The snips need a catch that holds their sprung handles shut and can't get lost.

It hinges on one handle's tail, in a 2 mm cross hole. Take that hole's axis as datum. The hole is 10.4 mm long, and its mouths lie in shallow dishes in a handle 12 mm thick. The other handle, also 12 mm thick, has a seat across its back: a groove 1.9 mm wide with its floor 29.15 mm from the hinge axis. The handles pull the catch into this seat with 4 N, or 70 N if forced apart.

To unlock, the user squeezes the handles a little and swings the catch 248° round, onto the back of its own handle. It must stay there while cutting, without a further piece. Fitting is by hand, with pliers at most.

Keep within 11 mm of the handles' middle plane. Outdoor use in damp and sap; 200,000 a year.

A single bent wire will do for 4 N; the 70 N is to be tested. I choose 1.7 mm hard stainless 301: it fits both the 2 mm hole and the 1.9 mm groove, resists damp without plating, and springs enough to be spread over the handle.

The wire lies in one plane, and every bend has a 3.4 mm centreline radius, so one former tool makes them all. The cross bar's centre is 30 mm from the hinge, which rests the wire on the groove's floor.

The ends turn inward and stop 6 mm apart, 2.2 mm inside each mouth of the hole. The legs are 13.5 mm apart inside at the hinge and widen to 14.8 mm at the bar, to pass the 12 mm handles freely. Overall the loop reaches 9.1 mm from the middle plane.

It is formed slightly narrower than it sits. The bends then press on the hole's mouths, and friction keeps the loop where it is put.

The model, in FreeCAD:

```python
"""Lock loop."""

import math

import FreeCAD as App
import Part
from FreeCAD import Vector

LOOP_D = 1.7
LOOP_LENGTH = 30
LOOP_KNEE = 19.5
LOOP_W, LOOP_NECK, LOOP_R, LOOP_END_GAP = 16.5, 15.2, 2 * LOOP_D, 6  # the bends bear on the mouths of the eye's hole
LOOP_SIDE = [(0, LOOP_END_GAP), (0, LOOP_NECK), (LOOP_KNEE, LOOP_W), (LOOP_LENGTH, LOOP_W)]  # length from the hinge, width


def loop_corners():
    """The wire's corners from end to end."""
    return [Vector(x, 0, width / 2) for x, width in LOOP_SIDE] + [Vector(x, 0, -width / 2) for x, width in reversed(LOOP_SIDE)]


def rounded_wire(corners, radius):
    """An open wire through the corners, each bend rounded to the radius."""
    edges = []
    start = corners[0]
    for before, corner, after in zip(corners, corners[1:], corners[2:]):
        back = (before - corner).normalize()
        ahead = (after - corner).normalize()
        half = back.getAngle(ahead) / 2
        setback = radius / math.tan(half)
        arc_start = corner + back * setback
        arc_middle = corner + (back + ahead).normalize() * (radius / math.sin(half) - radius)
        arc_end = corner + ahead * setback
        edges.append(Part.LineSegment(start, arc_start).toShape())
        edges.append(Part.Arc(arc_start, arc_middle, arc_end).toShape())
        start = arc_end
    edges.append(Part.LineSegment(start, corners[-1]).toShape())
    return Part.Wire(edges)


wire = rounded_wire(loop_corners(), LOOP_R)

profile = Part.Wire([Part.makeCircle(LOOP_D / 2, Vector(0, 0, LOOP_END_GAP / 2))])
result = wire.makePipeShell([profile], True, False)
Part.show(result)
```
